- Middle length of a robot's forearm, between two machined steel ends that are welded to it all round.
- Datum: the rear end. The two ends' shoulders are 1,066 mm apart. Each end has a spigot that reaches 25 mm inside and is turned to suit.
- A turning shaft, 55 mm in diameter, runs along the middle.
- A cable harness passes beside it, so the outside may be 170 mm at most.
- Load: 165 kg acting 2,024 mm ahead of the datum. With the forearm's own weight this makes 4.7 kN m of bending at the rear. Twisting reaches 2.5 kN m.
- Under the 165 kg alone, this piece's bending may let the load sag 3 mm at most.
- Production: 200 a year.

Stiffness decides the section, not strength. Seamless S355 tube of 150 × 8 mm has a second moment of 902 cm⁴. Bending over its 1,066 mm then lets the 165 kg sink 2.1 mm under its own weight. A 5 mm wall would give 3.2 mm, over the limit.

The stress is low: 4.7 kN m / 120 cm³ = 39 MPa in bending and about 10 MPa in twist. That matters, because the highest bending lies at a girth weld, where repeated loading counts more than the steel's yield strength. S355 also welds readily.

The 134 mm bore leaves ample room round the shaft, and the outside stays 20 mm under the limit.

The tube is only sawn square. The bevels for the welds are turned on the end pieces, which are on the lathe anyway, so this long piece needs no machining.

The model, in CadQuery:

```python
"""Forearm tube. z points forward and is measured from the elbow's pivot, so the datum, the rear end, is at z = 287."""

import cadquery as cq

FOREARM_D, FOREARM_WALL, FOREARM_TUBE = 150, 8, (287, 1353)

result = (
    cq.Workplane("XY", origin=(0, 0, FOREARM_TUBE[0]))
    .circle(FOREARM_D / 2)
    .circle(FOREARM_D / 2 - FOREARM_WALL)
    .extrude(FOREARM_TUBE[1] - FOREARM_TUBE[0])
)
```
